The display of a rental robot lifts off its base as one 55 kg unit and gets set down on workshop floors. Its deck is a 1.9 mm steel sheet, 795 x 560 mm with 70 mm corners, and this part finishes the deck's edge. Measured down from the sheet's underside, a glass-carrying rail reaches 20.9 mm and must not take the weight when the unit stands on the floor.

On the robot, a wall 771 x 536 mm rises from the base to 17.1 mm below the sheet, and people shouldn't see over it; the base's own top is at 46 mm. A stiffening plate of 786 x 530 mm lies under the sheet. We build 200 a year.

The unit needs something to stand on all round that also looks like a thick deck edge. A hanging band does both: 1.9 mm DC01, the deck's own gauge, lasered as a strip, rolled at the corners, closed with one seam and welded under the sheet.

It follows the deck's outline, so the seam can be dressed flush. Inside, it clears the stiffening plate by 2.6 mm at the ends and 13 at the sides.

Its height is 24.1 mm, which makes the edge 26 mm deep with the sheet. The rail ends 3.2 mm higher, so the band carries the 55 kg. The same height laps the base's wall by 7 mm and hides its top, and leaves a 22 mm shadow gap above the base.

A band of 21.1 mm would hide the wall's top too, but it would reach only 0.2 mm below the rail. Workshop floors can rise by a millimetre or more between its ends, and a chip under the rail is enough, so the rail would take weight. Anything higher than 3.2 mm under the rail still has to be swept away before the unit is set down. The band can't go deeper without covering the lamp windows in the base's wall, whose tops lie 24.1 mm below the sheet.

CAD program (build123d, mm):

```python
"""Deck rim."""

from build123d import *

T_DECK = 1.9
DECK_L = 795
RIM_H = 26
SHELL_L = 791
SHELL_W = 556
SHELL_R = 68


def plan(inset, wall=0):
    """The shell's outline set in by inset, or a ring of that outline."""
    with BuildSketch() as outline:
        RectangleRounded(SHELL_L - 2 * inset, SHELL_W - 2 * inset, SHELL_R - inset)
        if wall:
            RectangleRounded(SHELL_L - 2 * (inset + wall), SHELL_W - 2 * (inset + wall), SHELL_R - inset - wall, mode=Mode.SUBTRACT)
    return outline.sketch


with BuildPart() as rim:
    extrude(plan((SHELL_L - DECK_L) / 2, T_DECK), amount=T_DECK - RIM_H)

result = rim.part
```
